On top of the robot a laser scanner turns. It needs a guard that keeps furniture off it and also works as a bumper: when something catches it from the front, it moves back 1.5 mm and presses a switch.

Datum: the scanner's axis at the deck's surface. The head is 55 mm across and 14.5 mm high, and looks out between 3.5 and 11.5 mm up. The deck is 2.2 mm thick. It has two slots, 4.2 mm wide and 5.5 mm long from front to back, at 31.5 mm to each side, whose forward ends are centred 3 mm behind the axis. A third opening, 4.6 mm wide, runs from 34.2 to 30.1 mm ahead. Below it, 9 mm under the surface, a plunger ends 31.9 mm ahead of the axis and yields at 1.5 N.

The guard may reach 36.5 mm from the axis when pushed, and 33 mm up. The robot weighs up to 4.5 kg and drives at 0.3 m/s. 300,000 a year.

A knock brings up to 0.5 x 4.5 x 0.3^2 = 0.2 J, so I choose moulded PC-ABS, which is tougher than plain ABS on thin posts.

The cap is a disc of 69 mm with a 2 mm top. Its rim ends 12.5 mm above the deck, just over the scanner's view, and its top is 19.5 mm up. Pushed back, it reaches 36 mm from the axis. Four posts carry it: 6 mm wide ones at front and back, and 8 mm long ones at the sides. They hide some of the view, but fewer would leave the cap springy. The front and back posts flare into the rim to spread a blow.

The side posts go on as 4 mm round legs through the slots, whose ends limit the travel to 1.5 mm. Each leg has a hole for a screw, whose washer keeps the guard on the deck with 0.2 mm of play. A finger, 4 x 2 mm, reaches down through the front opening and past the plunger's centre, and the plunger's spring returns the guard.

The model, in build123d:

```python
"""Lidar guard. The origin is on the scanner's axis, 77 mm below the deck's surface, which is at RECESS_Z; +y points to the robot's back."""

from functools import cache
from math import acos, sin, tan
from build123d import *

DRAFT = 0.5
WALL = 2.2
SMALL_PILOT = 1.75
SIDES = (1, -1)
DECK_Z = 79
TOP_Z = 96.5
RECESS_Z = DECK_Z - 2
CEILING_Z = RECESS_Z - WALL
GUARD_R = 34.5
GUARD_Z = 89.5
GUARD_POST_R = 32.7
GUARD_LEGS = [(s * 31.5, 3) for s in SIDES]
GUARD_FINGER = (-2, 2, -33.9, -31.9)
PLUNGER_Z = 68
FACE = Plane.XZ


def filled(edges):
    face = Face(Wire(edges))
    return Sketch([face if face.normal_at().Z > 0 else -face])


def outline(points):
    """A polygon of (x, y) or (x, y, corner radius)."""
    corners, edges = [], []
    for before, here, after in zip([points[-1], *points], points, [*points[1:], points[0]]):
        p, r = Vector(*here[:2]), here[2] if len(here) > 2 else 0
        a, b = (Vector(*before[:2]) - p).normalized(), (Vector(*after[:2]) - p).normalized()
        half = acos(a.dot(b)) / 2
        corners.append((p + a * (r / tan(half)), p + (a + b).normalized() * (r / sin(half) - r), p + b * (r / tan(half))) if r else (p,))
    for corner, following in zip(corners, [*corners[1:], corners[0]]):
        if len(corner) > 1:
            edges.append(Edge.make_three_point_arc(*corner))
        if (following[0] - corner[-1]).length > 1e-6:
            edges.append(Edge.make_line(corner[-1], following[0]))
    return filled(edges)


def corners_of(x0, x1, y0, y1, r=0):
    return [(x0, y0, r), (x1, y0, r), (x1, y1, r), (x0, y1, r)]


def rect(x0, x1, y0, y1, r=0):
    return outline(corners_of(x0, x1, y0, y1, r))


def discs(d, points=((0, 0),)):
    return Sketch([Face(Wire.make_circle(d / 2, Plane((p[0], p[1], 0)))) for p in points])


def tiles(w, h, points, r=0):
    return Sketch([rect(x - w / 2, x + w / 2, y - h / 2, y + h / 2, r).face() for x, y, *_ in points])


def ring(outer, inner, points=((0, 0),)):
    return discs(outer, points) - discs(inner, points)


def prism(sketch, start, end, draft=DRAFT, on=Plane.XY):
    """The sketch drawn from one level of its plane to another; its walls lean in by the draft on the way."""
    plane, way, solids = on.offset(start), on.z_dir * (1 if end > start else -1), []
    for face in sketch.faces():
        solid = Solid.extrude(plane.from_local_coords(face), way * abs(end - start))
        walls = [f for f in solid.faces() if abs(f.normal_at().dot(way)) < 0.01]
        solids.append(solid.draft(walls, Plane(plane.origin, z_dir=way), draft) if draft else solid)
    return Part(solids)


def turned(points):
    """A profile of (r, z) or (r, z, corner radius), revolved about z."""
    return Solid.revolve(Plane.XZ.from_local_coords(outline(points).face()), 360, Axis.Z)


def pad(sketch, start, end, draft=DRAFT, on=Plane.XY):
    add(prism(sketch, start, end, draft, on))


def pocket(sketch, mouth, floor, draft=DRAFT, on=Plane.XY):
    add(prism(sketch, mouth, floor, draft, on), mode=Mode.SUBTRACT)


GUARD_FOOT_Z = CEILING_Z - 0.2


@cache
def make_lidar_guard():
    posts = [(0, s * GUARD_POST_R) for s in SIDES]
    with BuildPart() as part:
        add(turned([(0, TOP_Z), (GUARD_R - 0.1, TOP_Z, 2), (GUARD_R, GUARD_Z), (GUARD_R - 2.6, GUARD_Z), (GUARD_R - 2.7, TOP_Z - 2, 1), (0, TOP_Z - 2)]))
        pad(tiles(6, 3, posts, 1) + tiles(4.4, 8, GUARD_LEGS, 2), TOP_Z - 2, RECESS_Z)
        flare = rect(-5, 5, GUARD_Z - 2.2, GUARD_Z) - discs(4.4, [(s * 5, GUARD_Z - 2.2) for s in SIDES])  # the posts blend into the cap
        add(prism(flare, -GUARD_R, GUARD_R, 0, FACE) & prism(ring(2 * GUARD_R - 0.8, 2 * GUARD_R - 5.4), GUARD_Z, RECESS_Z, 0))
        # the legs go through the deck, where washers keep them, and a finger reaches the switch
        pad(discs(4, GUARD_LEGS), RECESS_Z, GUARD_FOOT_Z, 0)
        pad(rect(*GUARD_FINGER), RECESS_Z, PLUNGER_Z - 2.5)
        pocket(discs(SMALL_PILOT + 0.1, GUARD_LEGS), GUARD_FOOT_Z, GUARD_Z)
    return part.part


result = make_lidar_guard()
```
